A driverless carrier stands on four swivel castors, one near each corner of its steel base plate. Each needs a seat above the plate.

Datum: the castor's swivel axis and the base plate's top face; x points to the robot's end, y to its side.

- The castor's top plate, 78 mm square with four M6 screws on a 60 mm square, bears upward at z = 62.7.
- The wheel sweeps a radius of 57.5 mm through a 122 mm hole in the base plate.
- A steel bulkhead stands at x = -75.7.
- The outer wall turns a corner of 53.5 mm inside radius about x = 37, y = 16.
- At two corners a scanner stands above on three M5 studs, at (18.5, 38), (67.5, -7) and (22.5, -7).
- Load: 820 N upward, up to 20 mm off the axis, with knocks from 5 mm floor joints.
- 240 a year; one piece should serve all four corners.

The seat has to bridge the wheel's hole, so I fold a shelf and one leg from 6.35 mm S235, laser-cut and bent, and weld it to base plate and bulkhead. The leg's inner face stands 62.7 mm from the axis, just outside the hole's 61 mm radius.

With the wheel trailing away from the leg, the bend sees 820 x 82.7 = 68 N m. Over 151.5 mm of width that is 67 MPa, even without the bulkhead's help. The thickness also gives the M6 castor screws a full diameter of thread, so no nuts are needed above.

The shelf ends at y = 46, which keeps its outer corner inside the rounded wall. The outline is symmetrical in x, so the same piece fits left and right. All four carry the three M5 scanner threads, though only two use them; that is cheaper than keeping two variants.

The part in FreeCAD (millimetres):

```python
"""Castor bracket. A shelf over each castor, welded to base plate and bulkhead.
At the two corners with a scanner, x points to the bulkhead here, not to the robot's end, so the scanner's threads lie at negative x."""

import math

import FreeCAD as App
import Part
from FreeCAD import Vector

PLATE5 = 4.76
PLATE6 = 6.35
UP = Vector(0, 0, 1)
BOTH = (-1, 1)
LIDAR_X = 476
LIDAR_Y = -226
LIDAR_STUDS = [(-32, -16), (17, 29), (-28, 29)]
BASE_Z = 36
BASE_TOP = BASE_Z + PLATE6
BULKHEAD_X = (95, 345)
CASTOR_X = 425.5
CASTOR_Y = 204
CASTOR_Z = 105
CASTOR_SCREWS = 60
CASTOR_WEB_Y = 135


def grid(long, wide, z=0, x=0, y=0):
    """The four corners of a rectangle."""
    return [(x + i * long / 2, y + j * wide / 2, z) for i in BOTH for j in BOTH]


def holes(d, points, deep, way=UP):
    """Holes that start at the points, in a face that looks along way."""
    return [Part.makeCylinder(d / 2, deep, Vector(*p), way * -1) for p in points]


def bend(x, y, z, radius):
    """A quarter arc around (y, z), from the shelf to the web."""
    s = radius * math.sqrt(0.5)
    return Part.Arc(Vector(x, y, z + radius), Vector(x, y - s, z + s), Vector(x, y - radius, z)).toShape()


high = CASTOR_Z + PLATE6 - BASE_TOP
half = CASTOR_X - BULKHEAD_X[1] - PLATE5
web = CASTOR_WEB_Y - CASTOR_Y
radius = 9
bend_y = web + PLATE6 + radius
bend_z = high - PLATE6 - radius

web_lines = Part.makePolygon([
    Vector(-half, web, bend_z),
    Vector(-half, web, 0),
    Vector(-half, web + PLATE6, 0),
    Vector(-half, web + PLATE6, bend_z),
])
shelf_lines = Part.makePolygon([
    Vector(-half, bend_y, high - PLATE6),
    Vector(-half, 46, high - PLATE6),
    Vector(-half, 46, high),
    Vector(-half, bend_y, high),
])
outer = bend(-half, bend_y, bend_z, radius + PLATE6)
inner = bend(-half, bend_y, bend_z, radius)
section = Part.Face(Part.Wire([outer, *web_lines.Edges, inner, *shelf_lines.Edges]))

part = section.extrude(Vector(2 * half, 0, 0))
part = part.cut(holes(6, grid(CASTOR_SCREWS, CASTOR_SCREWS, high), PLATE6))
part = part.cut(holes(5, [(CASTOR_X - LIDAR_X - x, -CASTOR_Y - LIDAR_Y - y, high) for x, y in LIDAR_STUDS], PLATE6))

result = part
Part.show(result)
```
